A mixer's drum is tilted by a handwheel that rocks on a cross bolt. This piece locks the tilt by entering a slotted plate that stands still.

Datum: the bolt's axis, with the wheel square.

- The wheel's spoke has its inner face 33 mm outboard. Two cheeks stand on it, 42.3 mm apart, and reach 110 mm up from the bolt.
- The slotted plate is 2.5 mm thick, with its outer face 26 mm inboard. The slots are 13 mm wide and run from 76.5 to 100.5 mm from the tilt axis, which crosses the bolt.
- Locked, the wheel's top leans 5° inboard; square, it must be free to turn. This piece sets where the lean stops.
- Load: 150 Nm of tilting torque.
- Mud and cement get in.
- Yearly need: 2,000.

150 Nm at 90 mm from the tilt axis is 1,670 N across the tooth. I cut the piece from 8 mm S355 by laser, flat, and place it 86 to 94 mm up, within the straight part of the slots.

The body is 42.3 mm wide, fills the space between the cheeks and is welded to them and to the spoke. It therefore also ties the cheeks together.

The nose is 10 mm wide. In a 13 mm slot that leaves 1.5 mm a side, so it still drops in with some dirt about, at the price of about 1° of play either way. It shears at 1,670 / 80 = 21 MPa and presses on the slot's edge with 83 MPa.

The shoulders stand 17.9 mm inboard of the bolt and meet the plate at a lean of 5°. The nose is 5.5 mm long: it goes right through the plate, and clears it by 2.6 mm when the wheel is square. Its corners are chamfered 0.4 mm.

CAD program (FreeCAD, mm):

```python
"""Lock tooth. Ties the cheeks together; its shoulders stop on the slotted plate.
x runs inboard from the bolt's axis; z = 0 is the tooth's underside, 86 mm above that axis."""

from math import cos, radians, sin
import FreeCAD as App
import Part
from FreeCAD import Vector


def sind(a): return sin(radians(a))


def cosd(a): return cos(radians(a))


JOURNAL_D = 41.5
FLANGE_X = 450
ROCK_X = 490
ROCK = 5
SPOKE_T = 3
SPOKE_BACK = 36
CHEEK_Y = JOURNAL_D / 2 + 0.4
CHEEK_BACK = SPOKE_BACK - SPOKE_T
INDEX_H = 14
TOOTH_Z, TOOTH_T, TOOTH_W, TOOTH_L = 86, 8, 10, 5.5
CHAMFER = 0.4

shoulder = (ROCK_X - FLANGE_X - INDEX_H - (TOOTH_Z + TOOTH_T) * sind(ROCK)) / cosd(ROCK)
tip = shoulder + TOOTH_L
side = [
    (-CHEEK_BACK, CHEEK_Y),
    (shoulder, CHEEK_Y),
    (shoulder, TOOTH_W / 2),
    (tip - CHAMFER, TOOTH_W / 2),
    (tip, TOOTH_W / 2 - CHAMFER),
]

outline = [Vector(x, -y, 0) for x, y in side] + [Vector(x, y, 0) for x, y in side[::-1]]
result = Part.Face(Part.makePolygon(outline + outline[:1])).extrude(Vector(0, 0, TOOTH_T))
Part.show(result)
```
